The backrest of a weight bench is held up by a swinging prop. This part is the cross-piece at the prop's upper end, on which it swings. Datum: the pivot axis, at the bench's mid-plane.

- It turns on the plain shank of an M10 bolt that runs between two rails, whose inner faces are 87 mm apart.
- The prop, a steel tube 40 mm wide and 20 mm thick, is joined to its middle.
- Thrust from the prop: up to 4.6 kN, square to the axis.
- With the backrest fully lowered, this part also lies as a stop in notches of two 3 mm plates, 35 to 38 mm either side of the mid-plane. The notches are 40 mm long, with ends of 10 mm radius. Load there: 3.4 kN in all.
- Movement is slow and occasional. 3,000 a year.

Two jobs meet in one tube: a bearing inside and a stop outside. An outside diameter of 20 mm matches the prop's thickness and the 10 mm radius of the notches.

The bore is 10.6 mm, which turns freely on the bolt. For a few slow swings a session it needs no bush. The wall is then 4.7 mm.

At 86 mm long it leaves 0.5 mm to each rail. The thrust therefore enters the bolt right beside the rails, and the bolt is sheared rather than bent. The tube takes the bending instead: 2.3 kN at each end, 23 mm out from the prop's edge, over 723 mm³ gives 73 MPa. S235 is ample.

It is precision tube, sawn to length and tumbled to take off the burrs, then welded to the prop and powder coated with it.

The model, in CadQuery:

```python
"""Prop pivot."""

import cadquery as cq

BEAM = (70, 50, 2)
SPACER_PIPE = (20, 4.7)
WASHER10 = (10.5, 20, 2)
EAR_T = 6
EAR_W = BEAM[0] + 2 * EAR_T
PROP_PIPE_L = EAR_W + 2 * WASHER10[2]

diameter, wall = SPACER_PIPE

result = (
    cq.Workplane("YZ")
    .workplane(offset=-PROP_PIPE_L / 2)
    .circle(diameter / 2)
    .circle(diameter / 2 - wall)
    .extrude(PROP_PIPE_L)
)
```
